Two of a cargo quadcopter's four rotors turn anticlockwise, seen from above, and each needs a propeller that lifts 27 N on at most 0.6 N m and 46 N on at most 1.0 N m, at no more than 8,600 rpm. It sits on a flat seat of 20 mm diameter, whose outer ring, from 13 mm outward, has fine teeth standing 0.15 mm proud. A 5.98 mm shaft must centre it. A flange of 13 mm diameter presses on the hub from above with 2.1 kN, and the shaft leaves room for 13 mm of hub. Neighbouring shafts are 420 mm away and carry rotors of the same size, and at least 50 mm must stay free between tips. Landings in grass and gravel break propellers, and the craft fleet takes 2,000 of this hand a year.

Twisted blades in thousands of equal copies call for injection moulding, and glass-filled PA6 is stiff and tough enough for thin blades. Three blades of 330 mm diameter leave 90 mm between tips. The pitch is 7 inches from 80 mm of radius outward; further in, the hub's height limits the twist. I estimate 27 N for 0.56 N m and 46 N for 0.96, still to be tested.

The chord is greatest, about 27 mm, at 66 mm of radius. Blade thickness falls from a little over 3 mm at the root to about 1 at the tip, and both edges keep a 0.8 mm land, which the melt can fill. Where the blades meet the hub, bending is greatest, and in a sharp corner a crack could start that throws a blade. So a hollow fills these corners above and beneath each blade. Its radius is 1.5 mm in a cut along the blade, and about 1 mm or more square to the corner where the blade is thickest. It runs into the blade's skin at a flat angle, about 20°, and is cut off where the hub's top or underside is nearer than its edge.

The hub is 21 mm across and 12 high, with 1° of draft. It narrows upward, which suits the upper mould half, but only the lower half can form the hub's side beneath the blades, and there the same taper would make an undercut of up to 0.18 mm. So a thin pad covers the side beneath each blade, and widens upward by 0.75° to 1° from just over 21 mm at the underside. The pad's upright ends, up to about half a millimetre deep, and 1.3 mm where the hollow flares out at the top, lie on the parting line. Six pockets from below and six small ones from above thin its mass. The upper ones lie outside the 13 mm flange, so the clamp presses on an unbroken face. The bore is reamed to 6 mm after moulding, since it centres the propeller.

The part in build123d (millimetres):

```python
"""Propeller CCW."""

import functools
import math
from build123d import *

UP = (0, 0, 1)
ON = (Align.CENTER, Align.CENTER, Align.MIN)
SIDES = (1, -1)
SHAFT_D = 6
PROPELLER_D, BLADES, HUB_D, HUB_H, DRAFT = 330, 3, 21, 12, 1
HUB_POCKETS = 6
TOP_POCKET = (7.9, 2.6, 1.5, 0)  # place on the radius, diameter, depth, first angle; they lie outside the collar's flange
UNDER_POCKET = (6.9, 4.4, 9, 30)
BLADE_LAND = 0.8
BLADE = [  # radius; leading edge y, z; trailing edge y, z; thickness; camber
    (6, 6.2, 10.8, -6.2, 1.6, 4, 0.2), (26, 8.8, 11, -10.8, 1, 3.7, 0.9), (46, 10.1, 11, -13.6, 0.9, 3.1, 1.5), (66, 10.7, 11, -14.5, 1, 2.7, 1.7),
    (86, 10.7, 11, -13.9, 2.8, 2.4, 1.6), (106, 10.3, 10.9, -12.2, 4.8, 2.1, 1.4), (126, 9.4, 10.8, -9.9, 6.4, 1.8, 1.2), (146, 7.8, 10.6, -7.1, 7.7, 1.5, 0.9),
    (166, 5.4, 10.3, -3.6, 8.7, 1.1, 0.5)]  # 7 inches of pitch from 80 mm of radius outward; further in, the hub's height limits it
TIP_CORNERS = (6, 2)  # leading, trailing
ROOT_R = 1.5  # of the hollow between blade and hub, in a cut along the blade


def outline(corners, plane=Plane.XY):
    """A face through corners (x, y, radius)."""
    with BuildSketch() as sketch:
        Polygon(*[c[:2] for c in corners], align=None)
        for x, y, radius in corners:
            if radius:
                fillet(sketch.vertices().sort_by_distance((x, y, 0))[0], radius)
    return plane * sketch.sketch


def aerofoil(radius, lead_y, lead_z, trail_y, trail_z, thickness, camber):
    """A blade's section, with a narrow land at both edges."""
    swell = (thickness - BLADE_LAND) / 2
    with BuildSketch(Plane.YZ.offset(radius)) as foil:
        with BuildLine():
            skins = [Bezier(*[(lead_y + (trail_y - lead_y) * k / 3, lead_z + (trail_z - lead_z) * k / 3 + arch * camber + side * (BLADE_LAND / 2 + full * swell))
                              for k, (arch, full) in enumerate(((0, 0), (4 / 3, 1.9), (4 / 3, 0.6), (0, 0)))]) for side in SIDES]
            for end in (0, 1):
                Line(skins[0] @ end, skins[1] @ end)
        make_face()
    return foil.sketch.faces()[0]


def root_fillet(blade, side):
    """Fills the corner between blade and hub: above the blade, or with side -1 beneath it, where a pad that widens upward covers the hub's side."""
    taper = math.tan(math.radians(DRAFT))
    with BuildPart() as stub:
        add(blade)
        Cone(HUB_D / 2, HUB_D / 2 - side * HUB_H * taper, HUB_H, rotation=(0, 0, 180), align=ON, mode=Mode.INTERSECT)  # turned, so that its seam misses the blade
    corner = stub.faces().filter_by(GeomType.CONE)[0].edges().sort_by(SortBy.LENGTH)[-2:].sort_by(Axis.Z)[-1 if side > 0 else 0]
    points = [corner @ (k / 8) for k in range(9)]
    for end, inner in ((0, 1), (-1, -2)):  # the upper fillet stops just short of the blade's edges, and the pad runs just past them
        points[end] += (points[inner] - points[end]) * 0.1 * side
    if side > 0:
        section = [(-0.4, 2.2, 0), (0.25, 0.25, ROOT_R), (2.2, -0.4, 0), (-0.4, -0.4, 0)]
    else:
        low = -0.35 - HUB_H  # the hub's underside cuts it off
        section = [(0.05 - HUB_H * taper, low, 0), (0.05, -0.35, ROOT_R), (2.2, 0.4, 0), (-1, 0.4, 0), (-1, low, 0)]
    with BuildPart() as root:
        loft([(Pos(p) * outline(section, Plane.XZ)).faces()[0] for p in points])
    return root.part


@functools.cache
def solid_propeller():
    """Hub and blades for turning anticlockwise, before the hub is cored."""
    with BuildPart() as blade:
        loft([aerofoil(*row) for row in BLADE])
        for root in [root_fillet(blade.part, side) for side in SIDES]:
            add(root)
        tip, (_, lead, _, trail, *_) = PROPELLER_D / 2, BLADE[-1]
        plan = [(0, HUB_D, 0), (tip - 20, HUB_D, 0), (tip, lead - 1.5, TIP_CORNERS[0]), (tip, trail + 0.3, TIP_CORNERS[1]), (tip - 20, -HUB_D, 0), (0, -HUB_D, 0)]
        extrude(outline(plan), HUB_H, UP, mode=Mode.INTERSECT)
    with BuildPart() as propeller:
        Cone(HUB_D / 2, HUB_D / 2 - HUB_H * math.tan(math.radians(DRAFT)), HUB_H, align=ON)
        with PolarLocations(0, BLADES):
            add(blade.part)
    return propeller.part


def hub_cores(top):
    """The pockets of the hub's top, or those of its underside."""
    taper, (radius, d, depth, first) = math.tan(math.radians(DRAFT)), TOP_POCKET if top else UNDER_POCKET
    with BuildPart() as cores:
        with Locations(Pos(0, 0, HUB_H) * Rot(180, 0, 0) if top else Pos()):
            with PolarLocations(radius, HUB_POCKETS, first):
                Cone(d / 2, d / 2 - depth * taper, depth, align=ON)
    return cores.part


@functools.cache
def make_propeller_ccw():
    with BuildPart() as propeller:
        add(solid_propeller())
        for top in (True, False):
            add(hub_cores(top), mode=Mode.SUBTRACT)
        Hole(SHAFT_D / 2)  # reamed, so that it centres on the shaft
    return propeller.part


result = make_propeller_ccw()
```
